Design the rear end stop for the robot's shoulder. It sits on the turret's flat side face and must catch the upper arm at 102° back from upright, 2° past its range.

The datum is the shoulder's axis, with x forward and z up. A round reducer flange of 107 mm radius stands on the same face. The arm carries a cast lug: 118 to 150 mm from the axis, 26 mm to either side of the arm's middle line, and starting 4 mm off the face. The arm's shank sweeps past 32 mm off the face. Below and behind the reducer the face can be drilled and tapped.

The drive pushes with 2,690 N m at its peak; the controller deals with a runaway. So far back, the arm's weight pushes the same way, with up to the 1,070 N m that the drive is rated to hold. Oil and spatter occur. We build 12 arms a year.

At 102° the lug's rear flank comes down behind the axis, so the stop's top edge waits there, from about (-124, -53) to (-100, -48). It meets the lug at a radius of some 124 mm, where the peak, drive and weight together, is (2,690 + 1,070) / 0.124 = 30 kN.

The piece is a flat plate of S355, laser-cut and drilled. At 15 mm thick it overlaps the lug by 11 mm; on about 11 × 11 mm that is 250 MPa, which S355 bears, though the cast lug may be marked. With M12 heads it stands 27 mm off the face, inside the 32 that the shank leaves.

Its inner edge follows the reducer's flange at least 3 mm away. The two M12 screws sit at (-94, -83) and (-78, -106), 15 and 26 mm inside the line of the push, so the blow also twists the plate. That puts about 31 kN on the worse screw, or 370 MPa, which class 12.9 bears. Being bolted on, it can be changed after a hit. It is blackened.

The model, in FreeCAD:

```python
"""J2 stop.

Drawn from the turret's origin, x forward and y up: the shoulder's axis lies at (150, 525). The plate lies on the turret's face at z = 0, and z points away from it.
"""

import math
import FreeCAD as App
import Part
from FreeCAD import Vector

CLEARANCE = {3: 3.4, 4: 4.5, 5: 5.5, 6: 6.6, 8: 9, 10: 11, 12: 13.5, 16: 17.5, 20: 22}


def rounded(corners):
    """A closed wire through corners (u, v, radius), each rounded."""
    points, edges, turns = [Vector(u, v, 0) for u, v, r in corners], [], []
    for k, here in enumerate(points):
        r = corners[k][2]
        back = (points[k - 1] - here).normalize()
        on = (points[(k + 1) % len(points)] - here).normalize()
        half = back.getAngle(on) / 2
        run = r / math.tan(half)
        middle = (back + on).normalize() * (r / math.sin(half) - r)
        turns.append((here + back * run, here + middle, here + on * run))
    for turn, following in zip(turns, turns[1:] + turns[:1]):
        edges.append(Part.Arc(*turn).toShape())
        edges.append(Part.LineSegment(turn[-1], following[0]).toShape())
    return Part.Wire(edges)


def cleared(spots, screw, length):
    """Clearance holes through length."""
    return [Part.makeCylinder(CLEARANCE[screw] / 2, length + 1, Vector(x, y, -0.5)) for x, y in spots]


def plate(corners, thick, holes):
    return Part.Face(rounded(corners)).extrude(Vector(0, 0, thick)).cut(holes)


J2_STOP_OUTLINE = [(26, 472, 2), (44, 430, 10), (50, 406, 4), (92, 406, 4), (92, 426, 2), (66, 451, 40), (50, 477, 2)]
J2_STOP_THICK = 15
J2_STOP_SCREWS = cleared([(56, 442), (72, 419)], 12, J2_STOP_THICK)


result = plate(J2_STOP_OUTLINE, J2_STOP_THICK, J2_STOP_SCREWS)
Part.show(result)
```
